An action camera on a drone tilts by hand and stays where it is put, by friction alone. This part is the fixed half of the hinge. Datum: midway between its two fixing screws, on the platform it stands on; x right, y forward, z up, in mm.

- Fixing: M2 screws at x = ±12.5.
- Pivot: an M2 screw along x, at y = −4.5, z = 5.2.
- The moving half is soft. It has two slots, 3.2 wide, centred at x = ±4.2, and lugs that reach 2.8 from the pivot.
- Its camera sleeve starts 3.5 ahead of the pivot. Its underside, 3.2 below the pivot, should come to rest when upright.
- The pivot screw pulls with about 40 N. The camera's moment is about 6 N·mm for each g.
- Yearly need: 5,000.

The moving lugs are soft, so this half should be firm and give them something to bear on. PA6 does that, and injection moulding forms plate and lugs in one piece.

Two lugs, 3 mm thick, enter the 3.2 mm slots with 0.1 mm on each side. The screw draws the outer soft lugs across that gap and presses them on two faces. The firm lugs bend too little to grip the middle soft lug with any force, so it isn't counted. With friction of 0.5 and a 2.2 mm mean radius, 40 N on two faces holds at most about 88 N·mm, nearly fifteen times the camera's moment at 1 g. The friction value is to be tested.

The lugs are round, 3.1 mm in radius, so the hinge turns freely and clears the sleeve by 0.4 mm. They widen toward the foot behind. The plate is 2 mm thick, which puts its top exactly 3.2 mm below the pivot: the upright sleeve rests on it. Its rear corners are cut away, since only the lugs and screws need support.

The model, in build123d:

```python
"""Hinge base. The origin lies 26 mm behind the brief's datum, so y here is the brief's y plus 26; x and z are the same."""

from math import radians, tan
from build123d import *

M2_CLEAR = 2.2
SHORT_POST_X, SHORT_POST_Y = 12.5, 26
SHORT_POSTS = [(-SHORT_POST_X, SHORT_POST_Y), (SHORT_POST_X, SHORT_POST_Y)]
BASE_T = 2
DRAFT = 1
BLEND = 0.5
PIVOT_Y, PIVOT_H = 21.5, 3.2
PIVOT_BORE = 2.1
BASE_OUTLINE, BASE_R = [(7.5, 17.3), (16.3, 23.5), (16.3, 29.5)], 2
BASE_LUG_X, BASE_LUG_W, BASE_LUG_R, BASE_LUG_FOOT = 4.2, 3, 3.1, 3.6


def mirrored(half):
    """A whole outline from the points of its right half."""
    return [*half, *[(-x, y) for x, y in reversed(half)]]


SLOPE = tan(radians(DRAFT))

pivot = (PIVOT_Y, BASE_T + PIVOT_H)
with BuildPart() as base:
    with BuildSketch() as outline:
        Polygon(*mirrored(BASE_OUTLINE), align=None)
        fillet(outline.vertices(), BASE_R)
    extrude(amount=BASE_T, taper=DRAFT)
    fillet(base.faces().sort_by(Axis.Z)[-1].edges(), BLEND)
    with BuildSketch(Plane.YZ.offset(-BASE_LUG_X), Plane.YZ.offset(BASE_LUG_X)):
        with Locations(pivot):
            Circle(BASE_LUG_R)
        Polygon((PIVOT_Y - BASE_LUG_FOOT, BASE_T), (PIVOT_Y + BASE_LUG_R + PIVOT_H * SLOPE, BASE_T),
                (PIVOT_Y + BASE_LUG_R, pivot[1]), (PIVOT_Y - BASE_LUG_R, pivot[1]), align=None)
        with Locations(pivot):
            Circle(PIVOT_BORE / 2, mode=Mode.SUBTRACT)
    extrude(amount=BASE_LUG_W / 2, both=True)
    with Locations(*SHORT_POSTS):
        Hole(M2_CLEAR / 2)

result = base.part
```
